Under a robot's gripper frame this part carries an air-driven hand, which with jaws and battery module weighs about 40 kg. Measure along the frame from the robot's end and sideways from its middle. End plates, 20 mm thick, stand on it at both ends, 900 mm apart overall, with M10 threads at 10 and 890 mm, ±90. Two webs with M8 threads at 180, 400, 500 and 720 mm stand at ±122. The hand hangs below at 600 mm on four M8 screws, ±50 sideways and ±70 along, which reach 14 mm past its top. Hose clamps below, at 110 and 370 mm, need M6 threads at ±37. A hood, 276 mm wide inside, grips the long edges with M5 screws at 40, 450 and 860 mm. 2,000 a year.

A flat plate, 900 by 276 by 15 mm, touches all its neighbours without a bend or a weld. It is laser-cut from 6061-T6, drilled and tapped in a jig, and anodised.

The thickness comes from the hand's screws: 15 mm hold their 14 mm of thread, nearly two diameters in aluminium. It also leaves 5 mm above and below the M5 threads in the long edges.

Fifteen millimetres would not be stiff enough alone. With 392 N at 600 mm from a fixed end it would sag 392 × 600³/(3 × 69,000 × 77,600) = 5.3 mm. So it is tied to the webs by eight M8 screws through 9 mm holes and to the end plates by four M10 through 11 mm holes, and works as the lower flange of a girder.

The clamps' M6 threads are tapped straight into the plate, which saves nuts inside the closed frame.

The part in CadQuery (millimetres):

```python
"""Gripper bed. It lies upside down: its top is at z = 0, and z points down to the hand. y runs along the frame, away from the robot, and is 0 at 450 mm from the robot's end."""

import math
import cadquery as cq

PITCH = {3: 0.5, 4: 0.7, 5: 0.8, 6: 1, 8: 1.25, 10: 1.5, 12: 1.75, 14: 1.5, 16: 2, 18: 1.5, 20: 2.5, 24: 3, 27: 2}
CLEAR = {3: 3.4, 4: 4.5, 5: 5.5, 6: 6.6, 8: 9, 10: 11, 12: 13.5, 16: 17.5, 20: 22, 24: 26}

THIN_CLAMP = (43, 58, 31, 74)
HOOD = (280, 230, 900)
HOOD_SHEET = 2
END_PLATE = 20
BED = 15
JAW_AT = 600
INNER, BED_SPAN = HOOD[0] - 2 * HOOD_SHEET, 180
HOOD_SCREWS = ((-410, 0), (0, 0), (410, 0))
HAND_SCREWS = [(x, JAW_AT - HOOD[2] / 2 + y) for x in (-50, 50) for y in (-70, 70)]
WEB_X = 122  # two webs make a girder of the bed and the end plates
WEB_SCREWS = [(side * WEB_X, y) for side in (-1, 1) for y in (-270, -50, 50, 270)]
HAND_CLAMPS = [(side * THIN_CLAMP[3] / 2, z - HOOD[2] / 2) for z in (110, 370) for side in (-1, 1)]


def tapped(plane, d, reach, spots):
    """Cutter for tapped holes that go against the plane's normal."""
    tap, depth = math.ceil(reach + 2 * PITCH[d]), math.ceil(reach + 5 * PITCH[d])
    thread = cq.Workplane(plane).pushPoints(spots).circle(d / 2).extrude(-tap)
    core = cq.Workplane(plane).pushPoints(spots).circle((d - PITCH[d]) / 2).extrude(-depth)
    return thread.union(core)


bed = (
    cq.Workplane("XY")
    .rect(INNER, HOOD[2])
    .rarray(BED_SPAN, HOOD[2] - END_PLATE, 2, 2).circle(CLEAR[10] / 2)
    .pushPoints(WEB_SCREWS).circle(CLEAR[8] / 2)
    .pushPoints(HAND_SCREWS).circle(8 / 2)
    .pushPoints(HAND_CLAMPS).circle(6 / 2)
    .extrude(BED)
)

for s in (1, -1):
    side = cq.Plane(origin=(s * INNER / 2, 0, BED / 2), xDir=(0, 1, 0), normal=(s, 0, 0))
    bed = bed.cut(tapped(side, 5, 10, HOOD_SCREWS))

result = bed
```
